The head fills and empties eight microplate wells at once. Design its body; 1,500 a year.

Datum: underside, middle of the needle row; y runs along the row, x to the right, z up.

- Eight wells at 9 mm pitch. Suction tubes, 1.8 outside and 1.4 bore, 21 long, stand at x 3.5 with tips at z −16.5. Filling tubes, 1.3 outside, 9 long, stand at x 0.5 with tips at z −3.
- The right side, x 12, hangs on a plate by two studs with 3 mm shanks at y ±40, z 15.
- Hoses arrive from the left on M5 barbs.
- Long bores close with our standard plug: M8 x 1, 15 deep, then 7 mm to a flat floor at 22; its head is 9.4 across.
- A guard stands at y −63, the housing at y 86. Height available: 30.

A twelve-needle version (y ±49.5) should use the same blank.

It sees 1 bar, buffer, 70% ethanol and a 30 N knock. Users clear it with a wire.

Ethanol, pressure and knocks call for a tough, resistant plastic: PPSU, milled from square bar. Moulding it would need slender core pins 91 mm long, so the two 4 mm galleries are gun drilled from the front instead. Each ends at the last needle, leaving no dead pocket, and opens for cleaning when its plug comes out.

The block is 24 x 24 mm and runs from y −58 to 77. The rear length is for the twelve-needle version: drilled from that end, its plug seat stops at y 55, clear of the needle at 49.5.

The galleries are offset 5 mm across and 8.5 mm in height, so two plug heads fit side by side and the filling holes pass the suction gallery with 1.3 mm of wall.

Suction tubes seat on a shoulder 4.5 mm up, which sets their tips. Countersinks at the mouths fill with epoxy and leave no crevice. A 2 mm chamfer leads the block onto its plate.

CAD program (build123d, mm):

```python
"""Head."""

from build123d import *

WELL_PITCH = 9
HEAD_W = 24
HEAD_H = 24
HEAD_Y = (-58, 77)
BORE, BARB_M, BARB_TAP = 4, 5, 7  # the galleries are narrow enough to fill without trapping air
PLUG_D = 8
PLUG_TAP = 15
PLUG_SEAT = 22
CHANNELS = [(k - 3.5) * WELL_PITCH for k in range(8)]
GALLERY_L = CHANNELS[-1] + 1.5 - HEAD_Y[0]  # ends at the last needle
SUCTION = dict(x=3.5, d=1.8, hole=1.85, wall=0.2, tip=-16.5, seat=4.5, bore=(4.5, 7.5), port=-9)  # needles, their gallery and its port
DISPENSE = dict(x=0.5, d=1.3, hole=1.35, wall=0.3, tip=-3, seat=6, bore=(-0.5, 16), port=0)
STUDS = (-40, 40)
STUD_Z = 15
STUD_IN = 5.5
LEAD_IN = 2
NEEDLE_LEAD = 0.2  # the needles are bonded in a jig; the epoxy fills this countersink and leaves no crevice
DOWN = (0, 0, -1)
LEFT = (-1, 0, 0)
RIGHT = (1, 0, 0)
AFT = (0, 1, 0)


def facing(point, way):
    """A place whose z axis points along way."""
    return Plane(point, z_dir=way).location


def block(x, y, z):
    return Solid.make_box(x[1] - x[0], y[1] - y[0], z[1] - z[0], Plane((x[0], y[0], z[0])))


def bore(point, way, d, depth):
    return Solid.make_cylinder(d / 2, depth, Plane(point, z_dir=way))


def gallery(point, way, length):
    """A blind bore behind the thread and flat floor for a sealing screw."""
    return [bore(point, way, d, depth) for d, depth in ((PLUG_D, PLUG_TAP), (PLUG_D - 1, PLUG_SEAT), (BORE, length))]


def barb_seat(point, way, depth):
    return [bore(point, way, BARB_M, BARB_TAP), bore(point, way, 4.2, depth)]


def needle_hole_depth(line):
    return line["bore"][1] - BORE / 2 + (1.2 if line is SUCTION else 0.6)


with BuildPart() as head:
    add(block((-HEAD_W / 2, HEAD_W / 2), HEAD_Y, (0, HEAD_H)))
    chamfer(head.edges().filter_by(Axis.Y).group_by(Axis.X)[-1].sort_by(Axis.Z)[0], LEAD_IN)
    for line in (SUCTION, DISPENSE):
        (x, z), r = line["bore"], line["hole"] / 2
        add([*gallery((x, HEAD_Y[0], z), AFT, GALLERY_L), *barb_seat((-HEAD_W / 2, line["port"], z), RIGHT, x + HEAD_W / 2)], mode=Mode.SUBTRACT)
        with Locations(*[facing((line["x"], y, 0), DOWN) for y in CHANNELS]):
            if line is SUCTION:  # seated on a shoulder, which sets the height of the tips
                Hole(line["d"] / 2 - line["wall"], needle_hole_depth(line))
            CounterSinkHole(r, r + NEEDLE_LEAD, line["seat"] if line is SUCTION else needle_hole_depth(line), 90)
    add([bore((HEAD_W / 2, y, STUD_Z), LEFT, 3, STUD_IN + 0.5) for y in STUDS] + [bore((HEAD_W / 2, y, STUD_Z), LEFT, 2.9, STUD_IN + 1.1) for y in STUDS], mode=Mode.SUBTRACT)

result = head.part
```
